One side of the cover round a drone's motor mount; a mirrored piece closes the other side. Datum: the rotor's axis where it crosses the arm tube's.

- **Tube:** 50 mm, entering from inboard.
- **Upper mount:** 82 mm wide, from 82 mm inboard to 38 mm outboard. The motor starts 46 mm above the axis.
- **Controller:** 88 × 85 mm, centred 9 mm inboard, hanging from 32 mm below the axis.
- **Lamp:** at the outboard end, shining out and down. It is 22 mm wide at its foot, 44 mm below the axis, and 10 mm wide at its top, 2.5 mm above the axis; it reaches 66 mm outboard.
- **Fixing points:** flat mount sides, 40.8 mm from the middle at the screws, for 2.2 mm screws 7 mm below the axis, 30 mm outboard and 40 mm inboard.
- **Load:** about 4 N of propeller wash. Air must get in.
- **Exposure:** sun, chemical mist, hosing.
- **Making:** our metal or plastics shop; moulded walls up to 4.5 mm.
- **Yearly:** 2,000.

It carries almost no load, so the shell is a thin moulding: 1.8 mm of PC-ABS, which is tough against knocks. How it stands sun and chemical mist is still to be tested.

The curved half is widest near the top and narrows toward the arm. It stops at 45.5 mm, just under the motor. Cut-outs clear the tube by 0.5 mm and leave room round mount, controller and lamp. The edges of the mount and controller openings lean 3.5°, so that cavity and core can shut on each other there and no slides are needed.

Two deep wells bring the screw heads in to the mount's flat sides. Short screws then hold the shell, and its curved skin isn't pulled in.

A 40 × 11 mm vent lets air in under a hollowed brow. The recessed panel and the step toward the arm shape the outside; the inside follows them, so the wall stays even. Inside corners are rounded 0.9 mm, except round the outboard well's root inside the shell and in the corners of the mount and lamp openings. Those are drawn sharp, and a knock could start a crack there: round them 0.5 mm before the mould is made.

CAD program (CadQuery, mm):

```python
"""Pod shell right."""

import math
import cadquery as cq

SIDES = (1, -1)


def sin(angle):
    return math.sin(math.radians(angle))


def cos(angle):
    return math.cos(math.radians(angle))


def tan(angle):
    return math.tan(math.radians(angle))


ROOT_R = 0.9
SHUT_OFF = 3.5
TUBE_D = 50
TUBE_END = 38
CLAMP_Z = -32
SEAT_HALF = 41
SEAT_BACK = -82
POD_WALL, POD_TOP, POD_BOTTOM = 1.8, 45.5, -46
POD_ROWS = [(-48, 53, -76, 38, 32), (-42, 62, -83, 46, 40), (-33, 66, -85, 51, 45), (-20, 67, -86, 54, 47),
            (0, 67, -95, 58, 49), (18, 66, -105, 62, 51), (36, 65, -107, 63, 52), (48, 59, -104, 58, 49)]  # z, nose, back, half widths
POD_SCREWS = [(30, -7), (-40, -7)]
CASE_X = -9
CASE_L = 88

POD_SIDE = cq.Plane.named("XZ")  # the moulded half lies on this plane's front, toward -y


def outline(points, on, height=0):
    """A wire through (x, y) corners, at a height over its plane; a third number rounds that corner."""
    wire = cq.Wire.makePolygon([cq.Vector(p[0], p[1], height) for p in points], close=True)
    for x, y, radius in (p for p in points if len(p) == 3 and p[2]):
        corner = min(wire.Vertices(), key=lambda v: math.hypot(v.X - x, v.Y - y))
        wire = wire.fillet2D(radius, [corner])
    return wire.moved(cq.Location(on))


def oblong(x0, x1, y0, y1, radius, on, height=0):
    return outline([(x0, y0, radius), (x1, y0, radius), (x1, y1, radius), (x0, y1, radius)], on, height)


def rod(at, along, d, length, end_d=None):
    at, along = cq.Vector(*at), cq.Vector(*along)
    if end_d:
        return cq.Solid.makeCone(d / 2, end_d / 2, length, at, along)
    return cq.Solid.makeCylinder(d / 2, length, at, along)


def tub(x0, x1, y0, y1, radius, z0, z1, draft, on):
    """A block that narrows by its draft from z0 to z1."""
    less = abs(z1 - z0) * tan(draft)
    ends = [oblong(x0, x1, y0, y1, radius, on, z0), oblong(x0 + less, x1 - less, y0 + less, y1 - less, radius, on, z1)]
    return cq.Solid.makeLoft(ends, True)


def sharp_edges(body, inside=True):
    """The edges where two faces meet in a sharp inside corner, or in a sharp outside one."""
    shape, found = body.val(), []
    for edge in shape.Edges():
        faces = edge.ancestors(shape, "Face").Faces()
        if len(faces) == 2:
            middle = edge.positionAt(0.5)
            first, second = (face.normalAt(middle) for face in faces)
            # a step out of one face and back behind the other stays in the material only at an inside corner
            if math.degrees(first.getAngle(second)) > 30 and shape.isInside(middle + (first - second) * 0.05) == inside:
                found.append(edge)
    return found


def pod_body(inset):
    sections = []
    for z, nose, back, wide, narrow in POD_ROWS:
        less = inset * (1.6 if z < -40 else 1.05)
        nose, back, wide, narrow = nose - less, back + less, wide - less, narrow - less
        half = [(nose, 0), (0.92 * nose, 0.56 * wide), (0.58 * nose, 0.92 * wide), (0, wide), (back / 2, (wide + narrow) / 2), (back + 16, narrow - 1), (back + 4, narrow - 17), (back, 0)]
        steps = [0, 3.2, 6.3, 10.1, 14.6, 17.8, 20, 23.1]
        sections.append(cq.Wire.assembleEdges([
            cq.Edge.makeSpline([cq.Vector(x, s * y, z) for x, y in half],
                               tangents=[cq.Vector(-0.5, s * 10, 0), cq.Vector(-0.6, -s * 10, 0)],
                               parameters=steps, scale=False)
            for s in SIDES]))
    roof = [(-80, POD_TOP - 1 - inset), (0, POD_TOP - inset), (80, POD_TOP - 1 - inset), (80, POD_BOTTOM + 2 + inset), (0, POD_BOTTOM + inset), (-80, POD_BOTTOM + 2 + inset)]
    between = cq.Workplane("YZ", origin=(-150, 0, 0)).polyline(roof).close().extrude(300)
    return cq.Workplane(obj=cq.Solid.makeLoft(sections)).intersect(between)


def moulded_half(body):
    """The part of a body toward -y."""
    return body.intersect(cq.Workplane(POD_SIDE).rect(400, 400).extrude(150))


def pod_hollows(inset):
    """The eyebrow scoop, the panel, the step toward the arm and the screw wells of the half toward -y."""
    scoop = [outline([(-18 - more, -1 - inset - drop), (32 + more, -1 - inset - drop), (26 + more / 2, 16 + inset + rise, 9), (-12 - more / 2, 16 + inset + rise, 9)], POD_SIDE, y - inset)
             for y, more, drop, rise in ((52, inset, 0, 0), (68, 26 + inset, 1, 14))]
    shoulder = cq.Plane((-56, inset - 52.5, 20), (cos(8), -sin(8), 0), (-sin(8), -cos(8), -0.09))
    ledge = [oblong(-70, more, -25 - more, more, 5 + more, shoulder, depth) for depth, more in ((0, inset / 2), (10, 8 + inset / 2))]
    return [*(cq.Solid.makeLoft(ends, True) for ends in (scoop, ledge)),
            tub(-29 - inset, 23 + inset, -28 - inset, -14 + inset, 3, 48.5 - inset, 60, -25, POD_SIDE),
            *(rod((x, inset - SEAT_HALF - POD_WALL + 0.2, z), (0, -1, 0), 6.4 + 2 * inset, 24, 7.2 + 2 * inset) for x, z in sorted(POD_SCREWS))]


def round_room(room):
    edges = [edge for edge in sharp_edges(room, inside=False) if edge.positionAt(0.5).y < -1]
    return room.newObject(edges).fillet(ROOT_R)


def pod_room():
    """The inside of that half, its corners rounded; the outer screw well merges with scoop and panel."""
    *apart, merged = pod_hollows(POD_WALL)
    room = round_room(moulded_half(pod_body(POD_WALL)))
    for hollow in apart:
        room = round_room(room.cut(hollow))
    return room.cut(merged)


LAMP_NOTCH = [(-12.5, -50), (12.5, -50), (5.5, 3), (0, 3 + 5.5 * tan(SHUT_OFF)), (-5.5, 3)]


def pod_openings():
    """Where tube, seat, controller and lamp pass through the shell."""
    lamp_end = cq.Plane((45.5, 0, 0), (-sin(SHUT_OFF), cos(SHUT_OFF), 0), (cos(SHUT_OFF), sin(SHUT_OFF), 0))
    return [rod((-130, 0, 0), (1, 0, 0), TUBE_D + 1, 62),
            tub(SEAT_BACK - 3.3, TUBE_END + 3.3, 36, 60, 0, -1, SEAT_HALF + 0.5, SHUT_OFF, POD_SIDE),
            tub(CASE_X - CASE_L / 2 - 3.8, CASE_X + CASE_L / 2 + 3.8, -62, CLAMP_Z + 1, 4, -1, 70, SHUT_OFF, POD_SIDE),
            cq.Solid.extrudeLinear(outline(LAMP_NOTCH, lamp_end), [], cq.Vector(40, 0, 0))]


def make_pod_shell_right():
    shell = pod_body(0)
    shell = shell.cut(cq.Workplane().newObject(pod_hollows(0)))
    shell = shell.newObject(sharp_edges(shell)).fillet(ROOT_R)
    shell = moulded_half(shell).cut(pod_room())
    shell = shell.cut(cq.Workplane().newObject(pod_openings()))
    vent = cq.Solid.extrudeLinear(oblong(-13, 27, 2, 13, 4, POD_SIDE, 44), [], cq.Vector(0, -20, 0))
    shell = shell.cut(vent)
    return shell.cut(cq.Workplane().newObject([rod((x, -38, z), (0, -1, 0), 2.5, 8) for x, z in POD_SCREWS]))


result = make_pod_shell_right()
```
